In the middle of the hopper a pipe brings hot air down to a diffuser, which is taken off for cleaning when the resin changes. Your part sits on the diffuser's hood and holds it to the pipe.

Datum is the hood's flat top, on the pipe's axis. The pipe is stainless, 69.85 mm outside, and ends at the datum. It has a 6.6 mm cross hole 20 mm above its end, running front to back, for an M6 bolt that is reached through the cleaning door. The hood is 0.91 mm stainless sheet with a 70.4 mm hole; its top is flat to about 80 mm diameter.

The load is at most 150 N downward: 11 N for the diffuser and about 140 N for the column of pellets above it. Air and pellets reach 160 °C. The joint must come apart by hand once the bolt is out, and the outside should give pellets nowhere to lodge. 800 a year.

This is a sleeve that slips over the pipe and carries the diffuser on one bolt. Stock tube of 2 7/8 inch, 73.025 mm, with a 1.3 mm wall has a bore of 70.4 mm. That leaves 0.29 mm all round the pipe: loose enough to pull off by hand, close enough to keep the diffuser straight. So it is only sawn to length and drilled.

Stainless 304 suits the resin and welds to the hood. It also expands like the pipe, so the fit stays the same when hot.

The sleeve is 40 mm long. Over that length the play allows a tilt of 0.58/40, less than 1°. The 6.6 mm cross hole lies at mid-length, in line with the pipe's.

Under 150 N the bolt bears on both walls with 150/(2 × 6 × 1.3) = 10 MPa, so the thin wall is ample. Its bore matches the hood's hole, and the plain outside leaves no pocket for pellets.

The part in build123d (millimetres):

```python
"""Diffuser socket. Slips on the pipe; its cross bolt, a pin with a lock nut that is only nipped up, lies behind the cleaning door."""

import math
from build123d import *

CLEAR = {3: 3.4, 4: 4.5, 5: 5.5, 6: 6.6, 8: 9, 12: 12.5, 16: 16.4, 20: 20.4}  # clearance holes
SOCKET_D, SOCKET_WALL, SOCKET_L = 73.025, 1.3, 40  # 2 7/8 inch tube
ADD = Mode.ADD
CUT = Mode.SUBTRACT


def outline(points):
    """A sketch through corners (u, v) or (u, v, radius)."""
    runs = []
    for before, here, after in zip(points[-1:] + points[:-1], points, points[1:] + points[:1]):
        p = Vector(*here[:2])
        if len(here) > 2 and here[2]:
            a, b = (Vector(*before[:2]) - p).normalized(), (Vector(*after[:2]) - p).normalized()
            r, half = here[2], math.radians(a.get_angle(b)) / 2
            runs.append((p + a * (r / math.tan(half)), p + (a + b).normalized() * (r / math.sin(half) - r), p + b * (r / math.tan(half))))
        else:
            runs.append((p,))
    edges = []
    for run, following in zip(runs, runs[1:] + runs[:1]):
        if len(run) == 3:
            edges.append(Edge.make_three_point_arc(*run))
        if (following[0] - run[-1]).length > 1e-6:
            edges.append(Edge.make_line(run[-1], following[0]))
    return Face(Wire(edges))


def rounds(d, places, start, end, along="Z", mode=ADD):
    """Cylinders along X (places in y, z), Y (in x, z) or Z (in x, y)."""
    spot = {"X": lambda u, v: (start, u, v), "Y": lambda u, v: (u, start, v), "Z": lambda u, v: (u, v, start)}[along]
    way = [along == name for name in "XYZ"]
    with Locations(*[Plane(spot(*p), z_dir=way) for p in places]):
        Cylinder(d / 2, end - start, align=(Align.CENTER, Align.CENTER, Align.MIN), mode=mode)


def holes(d, places, start, end, along="Z"):
    rounds(d, places, start, end, along, CUT)


def turned(points, mode=ADD):
    """Revolves a section (r, z) about z."""
    revolve(Plane.XZ * outline(points), Axis.Z, mode=mode)


def wall(r0, r1, z0, z1):
    return [(r0, z0), (r1, z0), (r1, z1), (r0, z1)]


with BuildPart() as part:
    turned(wall(SOCKET_D / 2 - SOCKET_WALL, SOCKET_D / 2, 0, SOCKET_L))
    holes(CLEAR[6], [(0, SOCKET_L / 2)], -SOCKET_D, SOCKET_D, "Y")

result = part.part
```
